- Carries a drone's battery and power board underneath and a speed controller on top.
- Datum: the tray's centre; + is toward the tail.
- Supports: screws for 2.9 mm tapping threads at ±9.5 and ±143.5 mm, 26 mm either side of the centreline. Frames 2.5 mm thick stand across the pod at ±153 mm.
- Battery: 230 g, 105 x 34 mm, centred at +69. Two straps 20 mm wide go round it and the tray at +49 and +97.
- Power board: M3 screws on 76 x 42 mm, centred at -90.
- Speed controller: 45 x 24 mm, taped down, centred at +11.
- Wires rise past both edges, from 33 mm off the centreline outward.
- Landings load everything with three times its weight. Dry inside.
- Two trays a year.

Everything here is flat, so the tray is one laser-cut piece of 2 mm plywood, 297 x 62 mm. That leaves about 3 mm to the end frames and 2 mm to the wires at each side.

The battery pulls with 0.23 x 3 x 9.81 = 6.8 N between supports 134 mm apart. Taken as one load in the middle, it bends the tray with 228 N mm. Beside a strap, where a window and two slots leave 36 mm of wood, that is under 10 MPa, which plywood carries easily.

The strap slots are 25 x 3 mm and lie 18.5 mm off the centreline, just outside the battery, so the straps pull straight up. Five rounded windows save weight. Between -18 and +42 mm there is no window, because the speed controller is taped there. All screw holes are 3.4 mm.

The model, in OpenSCAD:

```openscad
// Battery tray.
//
// The solid is centred on the brief's datum, its underside at z = 0. The constants ending in _X and the windows' x count from a point 248 mm ahead of that datum.

$fn = 96;

SIDES = [-1, 1];
M3_CLEAR = 3.4;
FRONT_FORMER_X = 95;
FORMER_PITCH = 153;
FORMERS_X = [for (k = [0:2]) FRONT_FORMER_X + k * FORMER_PITCH];
PLY = 2;
DECK_WIDTH = 62;
DECK_GAP = 4.5;
TRAY_WINDOWS = [[158, 60, 40], [217, 26, 36], [305, 30, 20], [343, 30, 20], [379, 20, 32]];  // x, length, width
DECK_POST = [9.5, 26];
BATTERY = [105, 34, 30];
STRAPS_X = [297, 345];
STRAP_WIDTH = 20;
BOARD_X = 158;
BOARD_PITCH = [76, 42];

function corners_of(pitch) =
    [for (a = SIDES) for (b = SIDES) [a * pitch[0] / 2, b * pitch[1] / 2]];

DECK_HOLES = corners_of([FORMER_PITCH - 2 * DECK_POST[0], 2 * DECK_POST[1]]);
TRAY_HOLES = [for (bay = SIDES) for (p = DECK_HOLES) [p[0] + bay * FORMER_PITCH / 2, p[1]]];

middle = FORMERS_X[1];

module rounded_rectangle(length, width, r) {
    offset(r = r)
        square([length - 2 * r, width - 2 * r], center = true);
}

module slot(length, width) {
    hull()
        for (side = SIDES)
            translate([side * (length - width) / 2, 0])
                circle(d = width);
}

module tray() {
    linear_extrude(height = PLY)
        difference() {
            rounded_rectangle(2 * (FORMER_PITCH - DECK_GAP), DECK_WIDTH, 3);

            for (w = TRAY_WINDOWS)
                translate([w[0] - middle, 0])
                    rounded_rectangle(w[1], w[2], 6);

            for (x = STRAPS_X, side = SIDES)
                translate([x - middle, side * (BATTERY[1] / 2 + 1.5)])
                    slot(STRAP_WIDTH + 5, 3);

            for (p = TRAY_HOLES)
                translate(p)
                    circle(d = M3_CLEAR);

            for (p = corners_of(BOARD_PITCH))
                translate([BOARD_X - middle + p[0], p[1]])
                    circle(d = M3_CLEAR);
        }
}

tray();
```
